A cassette recorder has a pause control on the rounded corner of its case. A thumb slides it 2 mm; a flat steel link inside carries the motion to a switch. Design the piece that the thumb moves.

Datum: the middle of the recess floor at rest. The floor faces outward and 42 degrees toward the front of the case.
- Recess floor: 4.7 mm wide, from 10.15 mm above the datum to 12.15 mm below it, along the travel. Its sides flare outward.
- Travel: 2 mm downward from rest.
- Slot through the wall, running horizontally inward: 1.4 mm high, centred 1.1 mm nearer the back of the case than the datum. Along the travel it runs from +2.7 to -4.7 mm.
- Link: 0.61 mm thick, its near face 2.1 mm inward of the datum, with a 5.0 x 1.1 mm window centred on the slot's height and on the datum.
- The link must stay on for good, without a separate fastener.
- 200,000 a year.

The wall lies between thumb and link, so one piece has to pass through it and be closed off inside. ABS suits that: it moulds with the grip and can be heat-staked over the link.

The knob is 19.8 x 4.5 mm. That leaves 0.25 mm at each end of the travel and 0.1 mm at each side. Five cross ribs, 0.35 mm high, give the thumb hold. The tool opens along the stem, 42 degrees from square to the knob's face, so the ribs' flanks slope by nearly as much, 40 degrees. The missing 2 degrees leave an undercut at the front end of each rib: 0.35 x (tan 42° - tan 40°) = 0.02 mm. That is 0.5% of the rib's 4 mm length, and ABS yields only at about 2%, so it springs out of the tool.

The stem is 4.9 mm wide and tapers from 1.12 to 1.04 mm thick. It has 0.25 mm left in the slot at both ends of travel, and fits the link's window with 0.1 mm of play lengthwise.

Behind the link its end is upset to 5.7 x 1.7 x 0.3 mm. This head overlaps the window by at least 0.3 mm on every side, so knob and link hold each other against the wall.

The part in OpenSCAD (millimetres):

```openscad
// Pause slider.

$fn = 96;

PAUSE = [3.2, 74.7, 25.3];
PAUSE_TILT = 42;
PAUSE_L = 19.8;
PAUSE_STEM_Z = 24.2;
LINK_X = 5.3;
LINK_T = 0.61;
GAP = 0.05;
UPSET_H = 0.3;
EPS = 0.01;

staked = true;

wide = staked ? 2.85 : 2.45;
high = staked ? 0.85 : 0.52;

module body() {
    translate([0, 0, GAP])
        linear_extrude(1 - GAP)
            offset(r = 0.7)
                square([4.5 - 2 * 0.7, PAUSE_L - 2 * 0.7], center = true);
}

// The flanks run on down into the body by EPS.
module rib() {
    r = 0.5;
    h = 0.35;
    taper = 40;
    hull()
        for (x = [-1, 1], y = [-1, 1])
            translate([x * (4 / 2 - r), y * (1.2 / 2 - r), -EPS])
                cylinder(h = h + EPS, r1 = r + EPS * tan(taper), r2 = r - h * tan(taper));
}

module ribs() {
    for (k = [-2:2])
        translate([0, 2.9 * k, 1])
            rib();
}

// The end reaches into the upset by EPS.
module stem() {
    rotate([90, 0, 0])
        linear_extrude(2 * 2.45, center = true)
            polygon([
                [1.5, PAUSE_STEM_Z - 0.56],
                [LINK_X + LINK_T, PAUSE_STEM_Z - 0.52],
                [LINK_X + LINK_T + EPS, PAUSE_STEM_Z - 0.52],
                [LINK_X + LINK_T + EPS, PAUSE_STEM_Z + 0.52],
                [LINK_X + LINK_T, PAUSE_STEM_Z + 0.52],
                [2.4, PAUSE_STEM_Z + 0.56],
            ]);
}

module upset() {
    translate([LINK_X + LINK_T, -wide, PAUSE_STEM_Z - high])
        cube([UPSET_H * 2.85 * 0.85 / wide / high, 2 * wide, 2 * high]);
}

union() {
    rotate([0, PAUSE_TILT - 90, 0]) {
        body();
        ribs();
    }
    translate([-PAUSE[0], 0, -PAUSE[2]]) {
        stem();
        upset();
    }
}
```
